- Turns the rotation of a switch shaft into the stroke of a rod. The same part moves the blades of a 10 kV switch and couples two earthing shafts.
- Datum: shaft axis. The shaft is plain, 30 mm in diameter, and turns 90°.
- Rod pivot: 100 mm from the axis, on an 8 mm shoulder screw with M6 thread up to 8 mm long.
- Flat rods lie against one face of the part. The blade at a rod's other end is 8 mm thick and shares the part's middle plane; the rod must run straight.
- Worst load: 110 N m, if one crank takes all of a 250 N pull on a 440 mm lever.
- Must not slip on the shaft under spring shocks.
- 600 a year.

The rod decides the thickness. The crank is 8 mm thick, like the blade, so the rod lies flat on both without a joggle. That is also the full thread length of the M6 screw.

The arm is 26 mm wide. At the edge of the hub, 72 mm from the pivot, it sees 110 x 0.72 = 79 N m, or 88 MPa on 901 mm³. S235 is enough, and it welds without fuss.

Welding is the surest way to stop slip on a plain shaft. A hub 56 mm across leaves 13 mm of metal round the bore for the fillet weld, and 10 mm radii ease the arm into it. The bore is 30.15 mm, so the crank slides along the shaft to its place.

The outline is cut by laser from flat plate and the M6 hole tapped. Nothing needs bending.

The model, in build123d:

```python
"""Switch crank."""

from math import atan2, degrees, dist
from build123d import *

HV_BLADE_T = 8
SHAFT_D = 30
HV_CRANK = 100
ARM_W = 26
ARM_HUB = 56
CUT = Mode.SUBTRACT
PLANES = {"x": Plane.YZ, "y": Plane.XZ, "z": Plane.XY}


def bearing(a, b):
    return degrees(atan2(b[1] - a[1], b[0] - a[0]))


def circles(d, *centres):
    with BuildSketch() as sketch:
        with Locations(*centres or [(0, 0)]):
            Circle(d / 2)
    return sketch.sketch


def arm(a, b, width):
    """A flat bar with round ends about a and b."""
    with BuildSketch() as sketch:
        with Locations(((a[0] + b[0]) / 2, (a[1] + b[1]) / 2)):
            SlotCenterToCenter(dist(a, b), width, rotation=bearing(a, b))
    return sketch.sketch


def eased(sketch, radius, *corners):
    """Rounds the corners that lie nearest to the points given."""
    with BuildSketch() as rounded:
        add(sketch)
        fillet([rounded.vertices().sort_by_distance((*corner, 0))[0] for corner in corners], radius)
    return rounded.sketch


def prism(sketch, axis, start, end, mode=Mode.ADD):
    """Extrudes a sketch along x (drawn in y, z), y (in x, z) or z (in x, y)."""
    way = Vector(*(float(axis == name) for name in "xyz"))
    extrude(Pos(way * start) * (PLANES[axis] * sketch), end - start, dir=way, mode=mode)


def drill(axis, d, centres=((0, 0),), start=-5000, end=5000):
    prism(circles(d, *centres), axis, start, end, CUT)


def shaft_arm(length, t):
    prism(eased(arm((0, 0), (length, 0), ARM_W) + circles(ARM_HUB), 10, *[(ARM_HUB / 2, s * ARM_W / 2) for s in (-1, 1)]), "x", -t / 2, t / 2)
    drill("x", SHAFT_D + 0.15)


with BuildPart() as part:
    shaft_arm(HV_CRANK, HV_BLADE_T)
    drill("x", 6, [(HV_CRANK, 0)])

result = part.part
```
